Design the shaft of an outer-rotor motor that drives a propeller directly. Heights are from the motor's mounting face.

- Two 15 mm bore bearings, at 3 to 8 and 19 to 24, already bonded in the housing. The shaft must slide through them without force.
- A spring washer, 15.2 x 17.8 mm, lies on the upper bearing and needs a face at 24.45 to push on.
- A retaining disc under the lower bearing is held by a central M4 x 8 screw, 6.5 mm of which enters the shaft.
- The rotor bell sits at 33, in a recess 19 mm wide. Its 3 mm hub, a 1 mm washer and a 5 mm propeller hub all have 6 mm bores. The bell's bore has a 0.8 mm chamfer at its lower end, 7.6 mm wide at 33. A top disc from 42 has a 4.3 mm bore.
- Two M3 propeller screws, 12 mm apart, reach down to 29.5.

Peak torque is 1.8 N m, thrust 58 N, speed 6,200 rpm. We build 800 a year.

The two screws pass the torque from bell to propeller, 1.8 / 0.012 = 150 N each, so they need solid steel to thread into. That leads to a stepped shaft with a collar, turned from 420 stainless, hardened to 48 HRC and ground where it runs.

The journal is 14.988 mm, a sliding fit in the bearings, with a 0.5 mm lead-in. The collar is 18 mm across, which covers the spring and clears the bell's recess. It runs from 24.45 to 33. The M3 threads are 4.5 mm deep, 1 mm more than the screws reach, with core holes 6 mm deep. That leaves 2.5 mm of steel above the journal's shoulder.

Above the collar a 5.97 mm stud centres bell, washer and propeller. A 0.6 mm cone at its root avoids a sharp corner, and lies clear inside the bell's 0.8 mm chamfer. The stud tapers before the propeller's top face to a 4 mm tip, which finds the top disc. The lower end has an M4 thread 8 mm deep for the retaining screw.

The part in CadQuery (millimetres):

```python
"""Motor shaft."""

import cadquery as cq

PITCH = {2: 0.4, 2.5: 0.45, 3: 0.5, 4: 0.7}
BEARING_ID = 15
LEAD_IN = 0.5
BASE_H = 24
LOWER_BEARING_Z = 3
COLLAR_D = 18
COLLAR_TOP = 33
COLLAR_THREAD = 4.5
PILOT_D, PILOT_PLAY, PILOT_TOP, TIP_D, SHAFT_TOP, SHAFT_THREAD, SHAFT_ROOT = 6, 0.03, 41.5, 4, 43, 8, 0.6
JOURNAL_D = BEARING_ID - 0.012
WAVE_FITTED = 0.45
COLLAR_Z = BASE_H + WAVE_FITTED
PROP_SCREWS = 12


def drill_depth(size, thread):
    return round(thread + 3 * PITCH[size], 1)


def tapped(wp, size, thread):
    """A blind thread, with its core hole three pitches deeper."""
    return wp.cboreHole(size - PITCH[size], size, thread, drill_depth(size, thread))


def lathe_profile(points):
    """The half section of a round piece, from (diameter, z) corners."""
    return cq.Workplane("XZ").polyline([(d / 2, z) for d, z in points]).close()


PROP_HOLES = [(PROP_SCREWS / 2, 0), (-PROP_SCREWS / 2, 0)]
STUD_D = PILOT_D - PILOT_PLAY
SHAFT_JOURNAL = [(JOURNAL_D - 2 * LEAD_IN, LOWER_BEARING_Z), (JOURNAL_D, LOWER_BEARING_Z + LEAD_IN), (JOURNAL_D, COLLAR_Z), (COLLAR_D, COLLAR_Z)]
SHAFT_STUD = [(COLLAR_D, COLLAR_TOP), (STUD_D + 2 * SHAFT_ROOT, COLLAR_TOP), (STUD_D, COLLAR_TOP + SHAFT_ROOT), (STUD_D, PILOT_TOP - 1), (TIP_D, PILOT_TOP),
              (TIP_D, SHAFT_TOP - LEAD_IN), (TIP_D - 2 * LEAD_IN, SHAFT_TOP)]

p = lathe_profile([(0, LOWER_BEARING_Z), *SHAFT_JOURNAL, *SHAFT_STUD, (0, SHAFT_TOP)]).revolve(360, (0, 0, 0), (0, 1, 0))
p = tapped(p.faces("<Z").workplane(), 4, SHAFT_THREAD)
collar_face = cq.Workplane("XY", origin=(0, 0, COLLAR_TOP))
p = tapped(p.copyWorkplane(collar_face).pushPoints(PROP_HOLES), 3, COLLAR_THREAD)

result = p
```
